This is the body of a prosthetic finger's first segment, seen and touched every day. Two metal plates, 1 mm thick, carry the load inside it, 5.15 to 6.15 mm from the middle plane on each side; their ends are rounded to a radius of 3.6 mm, and their waist is 4.4 mm wide. Their 3 mm pins sit at the knuckle, 42 mm ahead at the middle joint, and 6.2 mm ahead and 6.2 mm below the knuckle; the pins' 4.2 mm heads bear 7.3 mm from the middle plane on one side, and 4 mm screw heads, 1.6 mm high, on the other. Two drive links, within 4.1 mm of the middle plane, hold the last of these pins, the drive pin; when a knock folds the finger, the pin slides up to 12 mm back in their slots, and their ends reach into the shell. The knuckle and the next segment's head are both 10 mm wide and move between the plates, the knuckle through 90° and the next segment to 109°. A link runs from one to the other. A light return spring at the middle joint rests its long leg under the shell's top, 33 mm ahead of the knuckle. A bag handle can press on the underside with 33 N. In a fist, neighbouring fingers leave 19 mm of width at the middle joints. 450 a year.

At 450 a year a mould with this many side openings doesn't pay, so the shell is printed in PA12 powder, smoothed and lacquered.

It is a tube forked at both ends. A channel 10.8 mm wide runs right through for the knuckle, the link and the next segment's head. Shallow beds beside it follow the plates with 0.2 mm to spare round their edges and 0.05 mm behind them for glue, so the plates are located while they bond. At its narrowest the shell keeps about 1.7 mm of nylon outside the middle of each plate and 1.4 mm at its upper edge, enough to spread a handle's 33 N into the plates.

Pin heads sink into 4.7 mm counterbores, which leave 1.1 mm of nylon over each plate. Beside the knuckle the screws' rounded heads stand up to about 0.15 mm proud, no more than the print's own tolerance. At the middle joint small round bosses bring the width to 18 mm, within the 19 mm allowed. The underside is open from 31 mm onward and the top only from 35.5 mm, because the next segment folds downward and the spring's leg needs the roof.

The model, in CadQuery:

```python
"""Inner finger shell."""

import math
import cadquery as cq

CRANK = (6.2, -6.2)  # the drive pin, from the knuckle axis
PIVOT_D = 3
PLATE_Y, PLATE_THICK, PLATE_EYE, CRANK_EYE = 5.15, 1, 3.6, 2.9
PIVOT_HALF = 7.3
PIVOT_HEAD_D = 4.2
EAR_R, NOTCH_R, INNER_GAP, EAR_BOSS = 4.9, 10.9, 5.4, (6.8, 9)  # the boss round a middle joint's pin: its diameter, and the half width over it
CHANNEL_HALF = 4.2


def polar(r, degrees, about=(0, 0)):
    return about[0] + r * math.cos(math.radians(degrees)), about[1] + r * math.sin(math.radians(degrees))


def outline(discs, grow=0):
    """The outline (x, z) that a taut band makes anticlockwise round discs (x, z, r); it passes a negative radius on its other side, and a point is a corner."""
    discs = [(d[0], d[1], d[2] + grow if len(d) > 2 else 0) for d in discs]
    normals = [
        math.degrees(math.atan2(b[1] - a[1], b[0] - a[0]) - math.acos((a[2] - b[2]) / math.dist(a[:2], b[:2])))
        for a, b in zip(discs, discs[1:] + discs[:1])
    ]
    band = cq.Workplane("XZ").moveTo(*polar(discs[0][2], normals[-1], discs[0]))
    for k, (x, z, r) in enumerate(discs):
        came, goes, after = normals[k - 1], normals[k], discs[(k + 1) % len(discs)]
        turn = (goes - came) % 360 if r > 0 else -((came - goes) % 360)
        if r and 1e-6 < abs(turn) < 359.999:
            band = band.threePointArc(polar(r, came + turn / 2, (x, z)), polar(r, goes, (x, z)))
        band = band.lineTo(*polar(after[2], goes, after))
    return band.close()


def ring(x, y0, y1, z0, z1, above, below, mid):
    """The outline across X at x: y0 to y1 wide at height mid, z0 to z1 high. above, below: 2 an ellipse, 3 full, 6 nearly square."""
    y, half, edges = (y0 + y1) / 2, (y1 - y0) / 2, []
    for high, power in ((z1 - mid, above), (z0 - mid, below)):
        e, fine = 2 / power, []
        for k in range(401):
            t = k * math.pi / 400
            rise = abs(math.sin(t)) ** e if 0 < k < 400 else 0
            fine.append(cq.Vector(x, y + half * math.copysign(abs(math.cos(t)) ** e, math.cos(t)), mid + high * rise))
        run = [0]
        for a, b in zip(fine, fine[1:]):
            run.append(run[-1] + (b - a).Length)
        points = [fine[0]]
        for k in range(1, 12):
            s = run[-1] * k / 12
            i = sum(r <= s for r in run) - 1
            points.append(fine[i] + (fine[i + 1] - fine[i]) * ((s - run[i]) / (run[i + 1] - run[i])))
        points.append(fine[-1])
        ways = [cq.Vector(0, 0, way * high).normalized() * (run[-1] / 12) for way in (1, -1)]
        edges.append(cq.Edge.makeSpline(points, tangents=ways, parameters=list(range(13)), scale=False))
    return cq.Wire.assembleEdges(edges)


def even(rows, count=20):
    """Rows at even steps, on curves that pass through the given ones and never overshoot them: a loft through uneven sections bulges."""
    steps = [math.hypot(b[0] - a[0], max(abs(v - u) for u, v in zip(a[1:5], b[1:5]))) for a, b in zip(rows, rows[1:])]
    rates = [[(v - u) / h for u, v in zip(a, b)] for a, b, h in zip(rows, rows[1:], steps)]
    slopes = [rates[0], *([2 * p * q / (p + q) if p * q > 0 else 0 for p, q in zip(a, b)] for a, b in zip(rates, rates[1:])), rates[-1]]
    out = []
    for i in range(count):
        s, k = i * sum(steps) / (count - 1), 0
        while k < len(steps) - 1 and s > steps[k]:
            s, k = s - steps[k], k + 1
        t, h = s / steps[k], steps[k]
        out.append([
            (1 + 2 * t) * (1 - t) ** 2 * a + t * (1 - t) ** 2 * h * p + t * t * (3 - 2 * t) * b + t * t * (t - 1) * h * q
            for a, b, p, q in zip(rows[k], rows[k + 1], slopes[k], slopes[k + 1])
        ])
    return out


def plate_outline(length):
    return [(0, 0, PLATE_EYE), (*CRANK, CRANK_EYE), (17, -10.2, -8), (length - 9, -22.2, -20), (length, 0, PLATE_EYE), (length - 9, 22.2, -20), (9, 22.2, -20)]


length = 42

# x, y0, y1, z0, z1, above, below, mid
rows = [
    (-7, -8.9, 8.9, -10.3, 6.2, 2.8, 6, -1),
    (7, -8.8, 8.8, -10.3, 7.1, 2.8, 6, -1),
    (20, -7.9, 7.9, -8.4, 7.4, 2.7, 3.4, -1),
    (length - 6, -8.7, 8.7, -7.8, 7.7, 2.8, 3, -1),
    (length + 7, -8.6, 8.6, -7.4, 7.2, 3, 3, -1),
]
profile = outline([
    (0, 0, EAR_R), (CRANK[0], CRANK[1] - 1.5, 4), (length - 12, -11.5), (length - 7, -6, -1.2),
    (length, 0, EAR_R), (length - 4.5, 6.4, -1.6), (length - 6.8, 9.5), (7, 9.5),
]).extrude(10, both=True)
boss = cq.Workplane("XZ").center(length, 0).circle(EAR_BOSS[0] / 2).extrude(EAR_BOSS[1], both=True)
room = (
    cq.Workplane("XY", origin=(-8, 0, -6.2))
    .box(length + 16, 2 * INNER_GAP, 12.2, centered=(False, True, False))
    .edges("|X").fillet(2.8)
)
shell = (
    cq.Workplane(obj=cq.Solid.makeLoft([ring(*row) for row in even(rows)]))
    .intersect(profile)
    .union(boss)
    .cut(room)
)

# Forks round the knuckle and the outer piece
shell = shell.cut(outline([(-12, -13), (13, -13), (10, -3, 3), (0, 0, NOTCH_R), (-12, 10)]).extrude(INNER_GAP, both=True))
shell = shell.cut(
    cq.Workplane("XZ").polyline([(11, -8.5), (19, -6), (11, -3)]).close().extrude(CHANNEL_HALF + 0.3, both=True)
)  # room for the drive links of a knocked finger
shell = shell.cut(
    cq.Workplane("XY", origin=(length - 6.5, 0, 0))
    .box(16.5, 2 * INNER_GAP, 12, centered=(False, True, False))
    .edges("|Z").fillet(3)
)
shell = shell.cut(
    cq.Workplane("XY", origin=(length - 11, 0, -12))
    .box(21, 2 * INNER_GAP, 12, centered=(False, True, False))
    .edges("|Z").fillet(1)
)
shell = shell.cut(outline(plate_outline(length), 0.2).extrude(PLATE_Y + PLATE_THICK + 0.05, both=True))  # beds of the side plates

pivots = [(0, 0), (length, 0), CRANK]
shell = shell.cut(cq.Workplane("XZ").pushPoints(pivots).circle((PIVOT_D + 0.3) / 2).extrude(10, both=True))
for way in (1, -1):
    shell = shell.cut(
        cq.Workplane("XZ").workplane(offset=way * PIVOT_HALF)
        .pushPoints(pivots).circle((PIVOT_HEAD_D + 0.5) / 2).extrude(way * 3)
    )

result = shell
```
